This cover fills the flank of a pool robot between its two wheels and guides the track there; 60,000 are made a year. Its outer face is the datum, centred between the axles, which lie 107 mm to each side. The wheels' outer discs are 150.6 mm across, with their backs 2 mm behind the datum. The wheel rims behind them have a radius of 72.5 mm. The track lies from 2.5 to 35.5 mm behind the datum, and its inner teeth run 69.5 mm above and below the centre. Two 10 mm bores in the chassis, 30 mm above and below the centre, have their mouths 30 mm behind the datum. Set down across a pool's edge, the robot pushes one track run inward with 100 N. Sun and pool water act on it.

Sun on the outer face points to ASA, moulded with a 2.2 mm skin. The skin's ends follow the wheel discs at a radius of 76 mm, a gap of 0.7 mm. An 8 mm deep dish stiffens its middle.

Two ribs, 132 mm long, stand behind the skin about 1.2 mm inside the track's teeth. A run that is pushed in slides on them instead of sagging between the wheels. A web joins them across the middle.

Two hollow pegs go 15 mm into the chassis, 0.09 mm oversize at the mouth. The 100 N acts about 11 mm from their seats, so each peg, with a section modulus of 80 mm³, sees 7 MPa. A press fit alone could work loose, so lips at both ends reach 1.8 mm behind the discs. With the discs on, the plate cannot come out, and it needs no screws of its own.

CAD program (FreeCAD, mm):

```python
"""Side plate."""

import math
import FreeCAD as App
import Part
from FreeCAD import Vector

WALL = 2.5
LEAST_DRAFT = 0.6
SIDES = (1, -1)
AXLE_Y = 107
TRACK_IN = 150.5
TRACK_R = 77
BAND_THICK, LUG_HEIGHT, WHEEL_TEETH, LUGS_A_RUN = 5.5, 3, 42, 19
BAND_R = TRACK_R - BAND_THICK / 2
LUG_R = TRACK_R - BAND_THICK - LUG_HEIGHT
LOOP_Y = LUGS_A_RUN * math.pi * BAND_R / WHEEL_TEETH  # the loop as moulded, with one pitch all round
RIM_R = BAND_R * AXLE_Y / LOOP_Y - BAND_THICK / 2  # the wheels stretch it evenly by 1.4 %, to about 13 N
PLATE_X = 186
DISC_R = 75.3
PLATE_PEG_PITCH, PLATE_PEG_D, PLATE_PEG_LENGTH, PLATE_SEAT_X = 60, 10, 15, 156


def slope(height, angle):
    return abs(height) * math.tan(math.radians(angle))


def rectangle(z, width, length):
    x, y = width / 2, length / 2
    return Part.makePolygon([Vector(-x, -y, z), Vector(x, -y, z), Vector(x, y, z), Vector(-x, y, z), Vector(-x, -y, z)])


def posts(spots, root, tip, d, draft):
    """Round bosses, d across at the tip and drafted toward the root."""
    radii = (d / 2 + slope(tip - root, draft), d / 2)
    if tip < root:
        radii = radii[::-1]
    return [Part.makeCone(radii[0], radii[1], abs(tip - root), Vector(u, v, min(root, tip))) for u, v in spots]


def holes(spots, start, end, d, draft):
    """Cored holes, d across at the end."""
    return posts(spots, start, end, d, draft)


def ribs(lines, root, tip, thick, draft):
    """Drafted ribs between pairs of points, so thick at the tip."""
    lean = 2 * slope(tip - root, draft)
    solids = []
    for (u0, v0), (u1, v1) in lines:
        length = math.hypot(u1 - u0, v1 - v0)
        rib = Part.makeLoft([rectangle(root, length + lean, thick + lean), rectangle(tip, length, thick)], True, True)
        turn = App.Rotation(Vector(0, 0, 1), math.degrees(math.atan2(v1 - v0, u1 - u0)))
        rib.Placement = App.Placement(Vector((u0 + u1) / 2, (v0 + v1) / 2, 0), turn)
        solids.append(rib)
    return solids


def waisted(top, foot, height, length, r):
    """The room between the wheels: a rectangle less a circle about each axle."""
    slab = Part.makeBox(height, length, top - foot, Vector(-height / 2, -length / 2, foot))
    return slab.cut([Part.makeCylinder(r, top - foot + 2, Vector(0, side * AXLE_Y, foot - 1)) for side in SIDES])


def waisted_outline(z, height, r, corner):
    """The waisted shape's outline, with rounded corners."""
    x = height / 2 - corner
    rise = math.sqrt((r + corner) ** 2 - x ** 2)
    y = AXLE_Y - rise
    half = math.atan2(rise, -x) / 2
    share = r / (r + corner)
    side = (height / 2, y)
    mid = (x + corner * math.cos(half), y + corner * math.sin(half))
    end = (x * share, AXLE_Y - rise * share)

    def at(point, sx, sy):
        return Vector(sx * point[0], sy * point[1], z)

    waist = (0, AXLE_Y - r)
    curves = [
        Part.LineSegment(at(side, 1, -1), at(side, 1, 1)),
        Part.Arc(at(side, 1, 1), at(mid, 1, 1), at(end, 1, 1)),
        Part.Arc(at(end, 1, 1), at(waist, 1, 1), at(end, -1, 1)),
        Part.Arc(at(end, -1, 1), at(mid, -1, 1), at(side, -1, 1)),
        Part.LineSegment(at(side, -1, 1), at(side, -1, -1)),
        Part.Arc(at(side, -1, -1), at(mid, -1, -1), at(end, -1, -1)),
        Part.Arc(at(end, -1, -1), at(waist, 1, -1), at(end, 1, -1)),
        Part.Arc(at(end, 1, -1), at(mid, 1, -1), at(side, 1, -1)),
    ]
    return Part.Wire([curve.toShape() for curve in curves])


POCKET_DEPTH, PLATE_SKIN, PLATE_EDGE_R, RAIL_R, RAIL_HALF = 8, 2.2, DISC_R + 0.7, LUG_R - 1.2, 66
LIP_TOP, LIP_FOOT, LIP_HEIGHT, LIP_R = -2.7, -4.5, 100, RIM_R + 1


def pocket(grown):
    upper = waisted_outline(0.8 - grown / 2, 107 + grown, 80.6 - grown / 2, 7.5 + grown / 2)
    lower = waisted_outline(-POCKET_DEPTH - grown, 94 + grown * 1.1, 87 - grown * 0.55, 2 + grown / 2)
    return Part.makeLoft([upper, lower], True, True)


def make_side_plate():
    """Two pegs are pressed into the chassis, and two lips lie behind the wheels' discs, which keep it in.

    The outer face is at z = 0, with z pointing outward; x is up, and the axles run along z at y = 107 and y = -107.
    """
    pegs, reach = [(side * PLATE_PEG_PITCH / 2, 0) for side in SIDES], PLATE_SEAT_X - PLATE_X
    tip = reach - PLATE_PEG_LENGTH
    lips = waisted(-PLATE_SKIN, LIP_TOP, LIP_HEIGHT, 120, PLATE_EDGE_R)
    lips = lips.fuse(waisted(LIP_TOP, LIP_FOOT, LIP_HEIGHT, 120, LIP_R))
    lips = lips.cut(waisted(0, LIP_FOOT, LIP_HEIGHT + 2, 120, PLATE_EDGE_R + 1.8))
    plate = waisted(0, -PLATE_SKIN, 2 * DISC_R, 172, PLATE_EDGE_R)
    plate = plate.fuse(lips).removeSplitter()
    plate = plate.fuse(pocket(PLATE_SKIN + 0.3)).removeSplitter()
    plate = plate.fuse(ribs([((-RAIL_R, 0), (RAIL_R, 0))], -1, reach, 1.1, 0.55)).removeSplitter()
    plate = plate.cut(pocket(0))
    rails = [((side * RAIL_R, -RAIL_HALF), (side * RAIL_R, RAIL_HALF)) for side in SIDES]
    plate = plate.fuse(ribs(rails, -1, TRACK_IN - PLATE_X, 1.4, 0.55)).removeSplitter()  # the track slides on these
    peg_d = PLATE_PEG_D + 0.09 - 2 * slope(PLATE_PEG_LENGTH, LEAST_DRAFT)
    plate = plate.fuse(posts(pegs, -POCKET_DEPTH - 1, tip, peg_d, LEAST_DRAFT)).removeSplitter()
    plate = plate.makeChamfer(0.5, [e for e in plate.Edges if e.CenterOfMass.z < tip + 0.01])
    return plate.cut(holes(pegs, tip, -POCKET_DEPTH - WALL, PLATE_PEG_D - 3.6, LEAST_DRAFT))


result = make_side_plate()
Part.show(result)
```
